- Rear end of a ten-sided fume drum on a lifting carriage. A removable extraction hood closes against it.
- Datum: the drum's axis, with one flat side facing right.
- The drum's wall is 4 mm steel, 372 mm from the axis to the outside of each flat side.
- During assembly the drum goes through a portal window with upright sides 385 mm from the axis.
- The hood weighs about 30 kg with its centre some 180 mm behind the joint. It has a 600 mm opening and a 5 mm flange, and is held by ten M6 screws at radius 366 mm, one toward each corner. Four of the screws also hold brackets for energy chains.
- Nobody can reach inside the drum to hold a nut.
- Fume and dust under slight suction. Ten a year.

With no hand behind the joint, the flange itself must hold the threads. I make it 10 mm thick in S235, so an M6 has more than one and a half diameters of metal. It is laser cut and welded to the drum, and tapped afterwards from the open face, so that weld heat can't close the threads.

The outline is ten-sided like the drum, 382 mm to its flats. That leaves a 10 mm ledge outside the wall for the weld, and 3 mm to the window on each side as the drum goes through.

The screws sit toward the corners, where a ten-sided flange is widest, and inside the drum's wall. The outside ledge can therefore stay narrow. The 690 mm bore leaves 21 mm from screw centre to edge and is wider than the hood's 600 mm opening, so it doesn't throttle the flow.

CAD program (build123d, mm):

```python
"""Drum flange."""

import math
from build123d import *

def sin(degrees):
    return math.sin(math.radians(degrees))


def cos(degrees):
    return math.cos(math.radians(degrees))


def polar(radius, angle):
    return (radius * cos(angle), radius * sin(angle))


def circle_of(radius, count, first=0):
    return [polar(radius, first + k * 360 / count) for k in range(count)]


SIDES = 10
FLANGE_R = 382
FLANGE_BORE = 690
FLANGE_T = 10
HOOD_SCREWS = circle_of(366, SIDES, 180 / SIDES)  # 20 inside the drum's wall
CUT = Mode.SUBTRACT


def holes(d, points):
    """Holes in a sketch."""
    with Locations(points):
        Circle(d / 2, mode=CUT)


def decagon(to_side, corner_r=0, turn=0, mode=Mode.ADD):
    """A ten-sided outline with a side facing +x."""
    with BuildSketch(mode=Mode.PRIVATE) as outline:
        RegularPolygon(to_side, SIDES, major_radius=False, rotation=180 / SIDES + turn)
        if corner_r:
            fillet(outline.vertices(), corner_r)
    add(outline.sketch_local, mode=mode)


with BuildPart() as flange:
    with BuildSketch():
        decagon(FLANGE_R, 12)
        Circle(FLANGE_BORE / 2, mode=CUT)
        holes(6, HOOD_SCREWS)
    extrude(amount=FLANGE_T)

result = flange.part
```
